To drive an underwater vehicle at 3 m/s, a propeller turns at 900 r/min, clockwise seen from astern, in a Ø280 duct, behind five fixed vanes and a Ø116 hub, taking up to 69 N m and 1,320 N in sea water. Measured aft from its front face, it holds a Ø104 bush from 0 to 10 mm and a Ø104 magnet ring from 13 to 109 mm, with four M4 threads on Ø95 (from 45°) in the ring's rear face; a fixed housing, Ø80.4, and its thrust disc reach 123 mm into it. Two flanged bushes, Ø38 and 11 mm long, enter from faces at 127 and 152 mm, and a Ø105 zinc ring seats at 132 mm under a cap with an M60 × 1.5 thread. The duct is cylindrical from 18 to 155 mm. 30 a year.

Twisted blades on a hollow hub would take long to mill from solid, so the propeller is investment cast in 316. Only the bores, seats and thread are turned.

It has four blades against five vanes, so no two blades pass a vane at the same moment. The diameter is 275 mm, which leaves 2.5 mm to the duct. A pitch of 330 mm at 15 turns a second advances 4.95 m/s, enough above 3 m/s for the blades still to push. They sit around 60 mm, inside the duct's cylindrical part, and widen toward the tip.

The hub is Ø116 to continue the line ahead, with a 6 mm wall round the magnet ring. Behind the ring a thick web takes the M4 screws, with their heads sunk from the rear. Its opening clears the fixed housing by 2 mm a side.

A smaller boss follows, with the bush bore inside and the M60 thread outside. Fillets of 3 mm blend the blades into the hub.

The model, in build123d:

```python
"""Propeller."""

import functools
import math
from typing import NamedTuple
from build123d import *

class Bolts(NamedTuple):
    """A bolt circle: thread size, radius, number of holes and the angle of the first."""
    size: float
    r: float
    count: int
    first: float = 0

    @property
    def points(self):
        return [polar(self.r, self.first + k * 360 / self.count) for k in range(self.count)]


def polar(r, angle):
    return r * math.cos(math.radians(angle)), r * math.sin(math.radians(angle))


CLEARANCE = {3: 3.4, 4: 4.5, 5: 5.5, 6: 6.6, 8: 9}
COUNTERBORE = {3: 6, 4: 8, 5: 9.5, 6: 11}
EDGE = 0.5
NECK_END_R = 63.5
NOSE_R = 39
COUPLING_AT = 853
COUPLING_L = 96
HUB_R = 58
ROOT_FILLET = 3
CAN_WALL = 1.2
CAN_R = NOSE_R + CAN_WALL
PROPELLER_AT, PROPELLER_R, PROPELLER_PITCH, BLADES, BLADE_AT, BLADE_EDGE = 840, 137.5, 330, 4, 60, 2
BLADE_ROWS = ((38, 32, 16), (64, 46, 13), (90, 57, 9.5), (116, 67, 6), (142, 75, 3.5))  # distance out, half width, thickness along the shaft
PROPELLER_BORE_R, RING_SEAT, WEB_AT, HUB_END, HUB_END_R, BOSS_END, BUSH_R = 52, COUPLING_AT + COUPLING_L - PROPELLER_AT, 127, 132, 52.5, 152, 19
BOSS_THREAD, BOSS_PITCH, RELIEF = 60, 1.5, 3
RING_BOLTS = Bolts(4, 47.5, 4, 45)
RING_HEAD_SEAT = 127
RING_POCKET = 7.5
WEB_ROOM_R = CAN_R + 2
PROPELLER_OUTLINE = [
    (PROPELLER_BORE_R, 0), (HUB_R, 0), (HUB_R, RING_SEAT), (HUB_END_R, HUB_END, 55), (BOSS_THREAD / 2, HUB_END), (BOSS_THREAD / 2, BOSS_END - BOSS_PITCH),
    (BOSS_THREAD / 2 - BOSS_PITCH, BOSS_END), (BUSH_R, BOSS_END), (BUSH_R, WEB_AT), (WEB_ROOM_R, WEB_AT), (WEB_ROOM_R, RING_SEAT), (PROPELLER_BORE_R, RING_SEAT)]


def broken(outline, edge):
    """The outline with a chamfer on each outer corner that is near square."""
    points = []
    for before, here, after in zip(outline[-1:] + outline[:-1], outline, outline[1:] + outline[:1]):
        at = Vector(*here[:2])
        come, go = at - Vector(*before[:2]), Vector(*after[:2]) - at
        curved = any(len(p) > 2 and abs(p[2]) < 50 for p in (here, after))
        if edge and here[0] > 0 and not curved and min(come.length, go.length) > 2.4 * edge and come.normalized().cross(go.normalized()).Z > 0.87:
            start, end = at - come.normalized() * edge, at + go.normalized() * edge
            points += [(start.X, start.Y, *here[2:]), (end.X, end.Y)]
        else:
            points.append(here)
    return points


def section(outline, edge=EDGE):
    """The sketch of an outline, ready to be revolved about Z."""
    points = broken(outline, edge)
    with BuildSketch(Plane.XZ) as sketch:
        with BuildLine():
            for start, end in zip(points[-1:] + points[:-1], points):
                if len(end) > 2:
                    RadiusArc(start[:2], end[:2], -end[2])
                else:
                    Line(start[:2], end)
        make_face()
    return sketch.sketch


def band(r0, r1, z0, z1):
    return [(r0, z0), (r1, z0), (r1, z1), (r0, z1)]


def groove(middle, width, r0, r1):
    revolve(section(band(r0, r1, middle - width / 2, middle + width / 2), 0), Axis.Z, mode=Mode.SUBTRACT)


def spots(points, z, down=False):
    """Places on the face at z, which looks up or down."""
    return [Pos(x, y, z) * Rot(180 * down, 0, 0) for x, y in points]


def sunk(d, depth, above=0):
    """A flat-bottomed hole from the face, cleared `above` it too."""
    with Locations((0, 0, -depth)):
        Cylinder(d / 2, depth + above, align=(Align.CENTER, Align.CENTER, Align.MIN), mode=Mode.SUBTRACT)


def screw_hole(size, grip, above=0, d=None):
    """A clearance hole under the seat of a screw's head, and the counterbore above it."""
    sunk(CLEARANCE[size], grip)
    if above:
        sunk(d or COUNTERBORE[size], 0, above)


def star(hub_section, arm, count, first=0):
    """A hub with its vanes or blades, their flanks blended into it."""
    with BuildPart() as part:
        revolve(Rot(0, 0, first + 180 / count) * hub_section, Axis.Z)
        with PolarLocations(0, count, first):
            add(arm)
        new_curves = part.edges(Select.LAST).filter_by(GeomType.BSPLINE)
        fillet([edge for edge in new_curves if edge.length > 5 and all(math.hypot(end.X, end.Y) < NECK_END_R for end in edge.vertices())], ROOT_FILLET)
    return part.part


def blade_camber(x, y):
    """The helicoid that the blades lie on."""
    return BLADE_AT + PROPELLER_PITCH * math.atan2(y, x) / math.tau


def blade_section(x, half, thick):
    across = [half * k / 5 for k in range(-5, 6)]
    swell = [(BLADE_EDGE + (thick - BLADE_EDGE) * (1 - (y / half) ** 2)) / 2 for y in across]
    with BuildSketch(Plane.YZ.offset(x)) as sketch:
        with BuildLine():
            back = Spline(*[(y, blade_camber(x, y) - t) for y, t in zip(across, swell)])
            face = Spline(*[(y, blade_camber(x, y) + t) for y, t in zip(across, swell)])
            Line(back @ 0, face @ 0)
            Line(back @ 1, face @ 1)
        make_face()
    return sketch.sketch


@functools.cache
def blade():
    """One blade, from inside the hub's wall to the tip circle."""
    with BuildPart() as one:
        loft([blade_section(*row) for row in BLADE_ROWS])
        revolve(section(band(HUB_R - 2, PROPELLER_R, 0, HUB_END), 0), Axis.Z, mode=Mode.INTERSECT)
    return one.part


def boss_relief():
    return HUB_END + RELIEF / 2, RELIEF, BOSS_THREAD / 2 - 1.2


with BuildPart() as propeller:
    add(star(section(PROPELLER_OUTLINE), blade(), BLADES, 180 / BLADES))
    groove(*boss_relief(), BOSS_THREAD / 2)
    with Locations(*spots(RING_BOLTS.points, RING_HEAD_SEAT)):
        screw_hole(RING_BOLTS.size, RING_HEAD_SEAT - RING_SEAT, HUB_END - RING_HEAD_SEAT, RING_POCKET)

result = propeller.part
```
